The right thigh of a standing robot figure is closed by two shells round a steel tube. This is the rear one. Origin: the tube's axis at the knee seam; y backward, z up.

1. Tube: 32 mm diameter, with one M3 thread in its back at z = 277, 3 mm deep.
2. Front shell: meets this one at y = 30. Tapping screws, 3.5 × 13, enter it from behind at x = ±22, z = 47 and 252.
3. Neighbouring covers end flush at z = 0 and z = 307.
4. Form at z = 0: 49 mm to the inner side, 54 to the outer, 60 to the back. At z = 307: about 58, 83 and 85. Between them the back dips to 52 at z = 62.
5. It must stay on the tube when the front shell is off, and come away backward.
6. White, indoor use, light knocks only. 40 a year.

A doubly curved shell with ribs and screw bosses inside, 40 times a year, is work for a resin printer; a mould wouldn't pay. It is then sanded and painted. The wall is 2.5 mm.

To stand without the front shell, it needs its own hold on the tube. Two bulkheads, 3 mm thick, at z = 20 and 277, carry saddles 14 mm high that lie against the tube's back. They are bored 32.5 mm, so paint and print error don't jam them. At the upper one a small pad closes that gap, and the M3 × 8 screw draws it onto the tube: 5 mm of resin under the head and 3 mm in the thread.

The saddles are only 28 mm wide, less than the tube, so they pull straight off backward. The shell's ends must slide out too: at 307 mm high, between covers 307 mm apart, it would have no room for paint and print error, and would jam there. So it stops 0.5 mm short at each end, and runs from z = 0.5 to 306.5. The front shell's designer is asked to take off the same 0.5 mm at each end, so that the seams stay level.

The joining screws bear on 4 mm seats at the parting plane. Bosses of 11 mm with 8 mm bores lead the screwdriver to them from behind, and leave the front unmarked.

The part in CadQuery (millimetres):

```python
"""Thigh cover back right, drawn as the left one and mirrored.

Origin: the figure's axis, midway between the legs, at the floor. The tube's axis is at x = -75, y = 0, and the knee seam at z = 618.
"""

import math
from itertools import accumulate
import cadquery as cq

LEG_X = 75
KNEE_SEAM_Z = 618
THIGH_SEAM_Z = 925
END_GAP = 0.5  # to the cover above and the one below, for paint and print error
WALL = 2.5
BOSS_D, BOSS_SEAT, TAPPING = 11, 4, 3.5  # covers are screwed on from behind or below
CLEAR_D, HEAD_D = 3.4, 5.5  # of an M3 screw


def flowing(rows):
    """A function from 0..1 to a row, on curves that pass through the rows and never overshoot them."""
    steps = [math.hypot(b[0] - a[0], max(abs(v - u) for u, v in zip(a[1:5], b[1:5]))) for a, b in zip(rows, rows[1:])]
    rates = [[(v - u) / h for u, v in zip(a, b)] for a, b, h in zip(rows, rows[1:], steps)]
    slopes = [rates[0], *([2 * p * q / (p + q) if p * q > 0 else 0 for p, q in zip(a, b)] for a, b in zip(rates, rates[1:])), rates[-1]]
    starts = [0, *accumulate(steps)]

    def row(f):
        k = max([0, *(i for i in range(len(steps)) if starts[i] <= f * starts[-1])])
        h = steps[k]
        t = (f * starts[-1] - starts[k]) / h
        return [(1 + 2 * t) * (1 - t) ** 2 * a + t * (1 - t) ** 2 * h * p + t * t * (3 - 2 * t) * b + t * t * (t - 1) * h * q for a, b, p, q in zip(rows[k], rows[k + 1], slopes[k], slopes[k + 1])]

    return row


def surface(rows):
    """Points of a body through rows (z, x0, x1, y0, y1, fullness): f runs up it, t round it from the front (0) to the back (1 or -1)."""
    row = flowing(rows)

    def point(f, t, inset=0):
        if inset:
            normal = (point(f, t + 0.004) - point(f, t - 0.004)).cross(point(f + 0.006, t) - point(f - 0.006, t)).normalized()
            return point(f, t) - normal * inset
        z, x0, x1, y0, y1, n = row(f)
        turn = math.pi * t
        u, v = math.sin(turn), -math.cos(turn)
        r = (abs(u) ** n + abs(v) ** n) ** (-1 / n)
        return cq.Vector((x0 + x1 + (x1 - x0) * u * r) / 2, (y0 + y1 + (y1 - y0) * v * r) / 2, z)

    return point


def sculpt(rows, inset=0, levels=24, around=10):
    """The loft through rows, set in by inset along its normals."""
    point, wires = surface(rows), []
    for k in range(levels):
        f = k / (levels - 1)
        ring = [point(f, j / around, inset) for j in range(-around, around)]
        if k in (0, levels - 1):
            level = sum(p.z for p in ring) / len(ring)
            ring = [cq.Vector(p.x, p.y, level) for p in ring]
        ring += ring[:2]
        back, front = ((ring[j + 1] - ring[j - 1]) * (2 / 3) - (ring[(j + 2) % (2 * around)] - ring[j - 2]) * (1 / 12) for j in (2 * around, around))
        halves = ((ring[: around + 1], (back, front)), (ring[around:-1], (front, back)))
        wires.append(cq.Wire.assembleEdges([cq.Edge.makeSpline(points, tangents=ways, parameters=list(range(around + 1)), scale=False) for points, ways in halves]))
    return cq.Workplane(obj=cq.Solid.makeLoft(wires))


LEG_ROWS = (  # the left leg, about the figure's axis
    (315, 41, 110, -39, 38, 2.2), (350, 42, 111, -37, 38, 2.2), (403, 39, 117, -38, 46, 2.2), (457, 35, 124, -42, 58, 2.2),
    (510, 30, 131, -46, 70, 2.2), (564, 27, 134, -50, 72, 2.2), (617, 26, 129, -54, 60, 2.3), (680, 22, 124, -61, 52, 2.4),
    (751, 26, 129, -62, 58, 2.3), (804, 27, 135, -68, 64, 2.2), (858, 23, 144, -76, 72, 2.2), (911, 18, 156, -82, 82, 2.2),
    (964, 14, 165, -84, 94, 2.2), (1005, 14, 165, -81, 102, 2.2), (1050, 18, 158, -73, 98, 2.2), (1090, 26, 147, -58, 78, 2.2),
    (1120, 44, 124, -34, 44, 2),
)


def leg_body(inset=0):
    return sculpt(LEG_ROWS, inset, levels=36)


TUBE_D = 32
TUBE_ROOM, BULKHEAD_T = 32.5, 3
COVER_SCREW_Z = 895
COVER_BOSS_Z, COVER_BOSS_X = (665, 870), 22
LEG_SPLIT, SADDLE_X, SADDLE_SEAT = 30, 14, 5  # each cover is a front and a back, and comes off with the figure standing


def rods(points, y, d, length):
    """Rods towards the back from points (x, z) at y."""
    return cq.Workplane("XZ", origin=(0, y, 0)).pushPoints(points).circle(d / 2).extrude(-length)


low, high = KNEE_SEAM_Z + END_GAP, THIGH_SEAM_Z - END_GAP
leg_bosses = [(LEG_X + x, z) for x in (-COVER_BOSS_X, COVER_BOSS_X) for z in COVER_BOSS_Z]
screw = [(LEG_X, COVER_SCREW_Z)]

# the bulkheads that steady the cover on the tube and the bosses of its screws
levels = [(LEG_X, 0, COVER_SCREW_Z), (LEG_X, 0, low - END_GAP + 20)]
ribs = (
    cq.Workplane("XY")
    .pushPoints(levels)
    .box(14, 240, BULKHEAD_T)
    .union(cq.Workplane("XY").pushPoints(levels).cylinder(14, (TUBE_D + 8) / 2))
    .union(rods(leg_bosses + screw, 0, BOSS_D, 120))
    .cut(cq.Workplane("XY").center(LEG_X, 0).circle(TUBE_ROOM / 2).extrude(2000))
    # the pad that the screw draws onto the tube
    .union(cq.Workplane("XY", origin=(LEG_X, TUBE_D / 2 + 1, COVER_SCREW_Z)).box(6, 2, 10))
)
room = leg_body(WALL).cut(ribs)

# the back half, with saddles that lie on the tube, which it is screwed to
extent = (
    cq.Workplane("XY", origin=(LEG_X, LEG_SPLIT, low))
    .box(400, 200, high - low, centered=(True, False, False))
    .union(
        cq.Workplane("XY", origin=(LEG_X, 0, low))
        .box(2 * SADDLE_X, LEG_SPLIT, high - low, centered=(True, False, False))
    )
)

piece = (
    leg_body()
    .intersect(extent)
    .cut(room)
    # the holes of the screws that join the two halves
    .cut(rods(leg_bosses, LEG_SPLIT, TAPPING + 0.5, BOSS_SEAT))
    .cut(rods(leg_bosses, LEG_SPLIT + BOSS_SEAT, BOSS_D - 3, 150))
    # the hole of the screw into the tube
    .cut(rods(screw, TUBE_D / 2 - 1, CLEAR_D, 10))
    .cut(rods(screw, TUBE_D / 2 + SADDLE_SEAT, HEAD_D + 1, 120))
)

result = piece.mirror("YZ")
```
